We need 1,800 a year of the bearing at the closed end of each worm in a motorised prosthetic hand. It guides the worm's journal and takes its thrust in one direction.

Measured from the middle of the worm's thread:
- The worm's hardened collar, 4.7 mm across, runs against this part at 4.0 mm.
- Its ground journal is 2.97 mm thick and reaches 1.9 mm beyond the collar.
- The housing's blind hole is reamed to 5.0 mm as far as 5.5 mm. From there to its flat floor at 6.0 mm it is only drilled, to 4.9 mm.

The worm turns at up to about 330 rpm in grease. The worst thrust is 750 N, for a moment, when the thumb's overload clutch slips. The part goes in from the open end of a bore and cannot be reached afterwards.

A hardened collar rubbing under thrust calls for bronze, and a plain turned sleeve serves as journal bearing and thrust face together.

- It is 2.0 mm long, so it stands on the hole's floor at 6.0 mm and puts its face exactly at 4.0 mm. The floor carries the thrust, not the press fit.
- The outside is 5.03 mm, a press fit in the reamed length.
- The inner end has a large 0.6 mm chamfer. Where the reamed hole ends, the sleeve has already narrowed to 4.83 mm and passes into the 4.9 mm drilled part. With a small chamfer it would jam there and stand too high.
- The bore is turned to 3.03 mm, with a 0.1 mm lead-in on the worm's side. Pressing in closes it by about half to all of the 0.03 mm interference, to between 3.0 and 3.015 mm, which leaves the 2.97 mm journal 0.03 to 0.045 mm of play. A bore turned to 3.0 mm would leave it about 0.015 mm at best and none at worst.
- 750 N gives 82 MPa on the 9.2 mm² under the collar and 174 MPa on the 4.3 mm² left at the floor, which the bronze stands for a moment.

Bore and outside come from one chucking.

The model, in build123d:

```python
"""Thrust guide. Z = 0 is the end on the hole's floor, 6.0 mm from the middle of the worm's thread; +Z points toward the worm."""

from build123d import *

PRESS = 0.03
GAP = 0.1
JOURNAL_D = 3.0
GUIDE_D = 5.0
GUIDE_L = 2.0
UNREAMED = 0.5
THRUST_GUIDE = (JOURNAL_D + PRESS, GUIDE_D + PRESS, GUIDE_L, 0.1, UNREAMED + GAP)  # the bore closes by up to the interference


def outline(*points, mode=Mode.ADD):
    turn = sum(a[0] * b[1] - a[1] * b[0] for a, b in zip(points, points[1:] + points[:1]))
    Polygon(*(points if turn > 0 else points[::-1]), align=None, mode=mode)


def turned(profile):
    """A piece of revolution about Z from (diameter, z) corners."""
    with BuildPart() as part:
        with BuildSketch(Plane.XZ):
            outline(*[(d / 2, z) for d, z in profile])
        revolve(axis=Axis.Z)
    return part.part


def chamfered(d, z0, z1, edge):
    """The corners of a round from z0 to z1 with both edges broken."""
    return [(d - 2 * edge, z0), (d, z0 + edge), (d, z1 - edge), (d - 2 * edge, z1)]


def sleeve(inside, outside, length, edge, heel=None):
    """Its bore has a lead-in at the upper end; heel is a larger chamfer at the lower one."""
    return turned([*chamfered(outside, 0, length, heel or edge)[:2], *chamfered(outside, 0, length, edge)[2:], (inside + 2 * edge, length), (inside, length - edge), (inside, 0)])


result = sleeve(*THRUST_GUIDE)
```
